- Drives one rubber track of a mower; two per machine, 300 a year.
- Datum: the shaft's axis and the middle of the track.
- Shaft: 30 mm, with a parallel key 8 × 7 × 45 mm. The seat runs 25 mm either side of the track's middle, between a shoulder and a 44 mm end washer.
- Track: 80 mm pitch at its steel cords, which lie 5 mm above its inner face. Eleven pitches go round.
- Round drive bars, 11 mm in radius, have their centres 7 mm inside the cords.
- The bars lie between two rows of guide horns 18 mm apart.
- Torque: 145 N m steady, 290 N m stalled, both directions.
- Mud and stones get in.

Eleven pitches of 80 mm put the cords at a radius of 140 mm, so the rim is 135 mm and carries the track's inner face. The notches have a radius of 15 mm for 11 mm bars. Their floors stay 1 mm clear, and the room at the sides lets mud out.

A thin toothed disc with a long hub is a natural casting. Ductile iron takes knocks from stones, and at 300 a year a sand pattern is worthwhile. The mould parts at mid-thickness, with 2 degrees of draft both ways. The disc is 12 mm thick, 3 mm clear of the horns on each side. Five 68 mm windows save weight and shed dirt.

The hub is 56 mm across at mid-length and 50 mm long, then bored and broached. At stall the key carries 290 / 0.015 = 19.3 kN on about 37 × 3 mm, or 174 MPa, which ductile iron stands.

CAD program (CadQuery, mm):

```python
"""Sprocket."""

import math
import cadquery as cq

SIDES = (-1, 1)  # the hub's two ends, along z
TEETH = 11
DRIVE_BAR_R = 11
LEAD_IN = 0.5
SPROCKET_R = 135
SPROCKET_T = 12
SPROCKET_HUB_D, SPROCKET_HUB_L, SPROCKET_DRAFT = 56, 50, 2
SPROCKET_WINDOWS, SPROCKET_WINDOW_D, SPROCKET_WINDOW_R = 5, 68, 73
OUTPUT_D = 30
KEY_W = 8
KEY_PROUD = 3.3

TIP_FILLET = 8


def turned(*outline):
    """A round piece about z, from points (diameter, z) of half its section."""
    return (
        cq.Workplane("XZ")
        .polyline([(d / 2, z) for d, z in outline])
        .close()
        .revolve(360, (0, 0), (0, 1))
    )


def keyed_bore(diameter, length):
    key = cq.Workplane("XY").box(diameter / 2 + KEY_PROUD, KEY_W, 2 * length, centered=(False, True, True))
    return cq.Workplane("XY").circle(diameter / 2).extrude(length, both=True).union(key)


def rim(z):
    """The toothed outline at height z, drawn in by the draft."""
    inset = z * math.tan(math.radians(SPROCKET_DRAFT))
    seat_at = SPROCKET_R + 1
    seat_r = DRIVE_BAR_R + 4
    # centre of the fillet between a seat and the tip beside it
    reach = SPROCKET_R - TIP_FILLET
    phi = math.acos((reach**2 + seat_at**2 - (seat_r + TIP_FILLET) ** 2) / (2 * reach * seat_at))
    cx, cy = reach * math.cos(phi), reach * math.sin(phi)
    psi = math.atan2(-cy, seat_at - cx)

    def on_fillet(angle):
        r = TIP_FILLET - inset
        return cx + r * math.cos(angle), cy + r * math.sin(angle)

    def turn(point, angle, side=1):
        x, y = point[0], side * point[1]
        return (
            x * math.cos(angle) - y * math.sin(angle),
            x * math.sin(angle) + y * math.cos(angle),
        )

    seat_end, middle, tip_end = (on_fillet(a) for a in (psi, (psi + phi) / 2, phi))
    pitch = 2 * math.pi / TEETH
    outline = cq.Workplane("XY", origin=(0, 0, z)).moveTo(*turn(seat_end, 0, -1))
    for i in range(TEETH):
        a, b = i * pitch, (i + 1) * pitch
        outline = (
            outline
            .threePointArc(turn((seat_at - seat_r - inset, 0), a), turn(seat_end, a))
            .threePointArc(turn(middle, a), turn(tip_end, a))
            .threePointArc(turn((SPROCKET_R - inset, 0), a + pitch / 2), turn(tip_end, b, -1))
            .threePointArc(turn(middle, b, -1), turn(seat_end, b, -1))
        )
    return outline.close().val()


def sprocket_casting():
    """The sprocket without its bore."""
    half_t = SPROCKET_T / 2
    high = SPROCKET_HUB_L / 2
    slope = math.tan(math.radians(SPROCKET_DRAFT))
    window = cq.Solid.makeCone(SPROCKET_WINDOW_D / 2, SPROCKET_WINDOW_D / 2 + half_t * slope, half_t)
    windows = (
        cq.Workplane("XY")
        .polarArray(SPROCKET_WINDOW_R, 36, 360, SPROCKET_WINDOWS)
        .eachpoint(lambda loc: window.moved(loc))
    )
    hub = cq.Solid.makeCone(SPROCKET_HUB_D / 2, SPROCKET_HUB_D / 2 - high * slope, high)
    plate = cq.Solid.makeLoft([rim(0), rim(half_t)], True)
    casting = cq.Workplane(obj=plate)
    for cutter in windows.vals():
        casting = casting.cut(cq.Workplane(obj=cutter))
    return (
        casting
        .union(cq.Workplane(obj=hub))
        .edges("%CIRCLE")
        .filter(lambda e: abs(e.radius() - SPROCKET_HUB_D / 2) < 1 and abs(e.Center().z - half_t) < 0.1)
        .fillet(5)
        .mirror("XY", union=True)
    )


sprocket = sprocket_casting().cut(keyed_bore(OUTPUT_D, SPROCKET_HUB_L))
for s in SIDES:
    sprocket = sprocket.cut(
        turned(
            (0, s * SPROCKET_HUB_L / 2),
            (OUTPUT_D + 2 * LEAD_IN, s * SPROCKET_HUB_L / 2),
            (OUTPUT_D, s * (SPROCKET_HUB_L / 2 - LEAD_IN)),
            (0, s * (SPROCKET_HUB_L / 2 - LEAD_IN)),
        )
    )

result = sprocket
```
